The cockpit of a small airship hangs from the spine by six steel posts. One bolt goes sideways through the head of each post, and the thin tube must not collapse when it is tightened.

What the part has to do:
- Carry the clamping force of an M10 class 8.8 bolt, 25 kN, across a square steel tube 25 mm wide with 1.5 mm walls.
- Finish level with both outer faces. A bolt flange of 22 mm lies on one, a 20 mm washer on the other.
- Let the bolt through with a little freedom, as six bolts must find their holes together.
- Pass up to 3.4 kN from post to bolt, across the bolt's axis, when the nose wheel hits the ground hard.
- Stay in the post when the bolt is out. The post's two cross holes will be drilled 0.2 mm larger than the part.

Six a year.

Twenty-five kilonewtons would fold 1.5 mm walls inward, so the force needs its own column between the faces. A turned sleeve of S355, 16 mm outside and exactly 25 mm long, goes through both walls and is welded to them flush. It is the same steel as the post, so the weld is an ordinary one.

The bore is 11 mm, which gives an M10 bolt 0.5 mm all round. One end has a small chamfer, down to 15 mm, to find the second hole when the sleeve is pushed across the tube. That end has the least metal: π/4 × (15² − 11²) = 82 mm², or 306 MPa under the bolt's clamping force, against a yield of 355. The rest of the sleeve sees 236 MPa.

The sideways load is light by comparison: 3,400 / (10 × 25) = 14 MPa where the bolt's shank bears.

CAD program (FreeCAD, mm):

```python
"""Crush sleeve."""

import FreeCAD as App
import Part
from FreeCAD import Vector

POST = ("box", 25, 25, 1.5)
CAGE_SLEEVE = 16


def make_crush_sleeve():
    """Passes through both walls of a post's head, and is welded flush."""
    bore = 11
    body = Part.makeCylinder(CAGE_SLEEVE / 2, POST[1] - 0.5)
    tip = Part.makeCone(CAGE_SLEEVE / 2, (CAGE_SLEEVE - 1) / 2, 0.5, Vector(0, 0, POST[1] - 0.5))
    hole = Part.makeCylinder(bore / 2, POST[1] + 2, Vector(0, 0, -1))
    return body.fuse(tip).cut(hole).removeSplitter()


result = make_crush_sleeve()
Part.show(result)
```
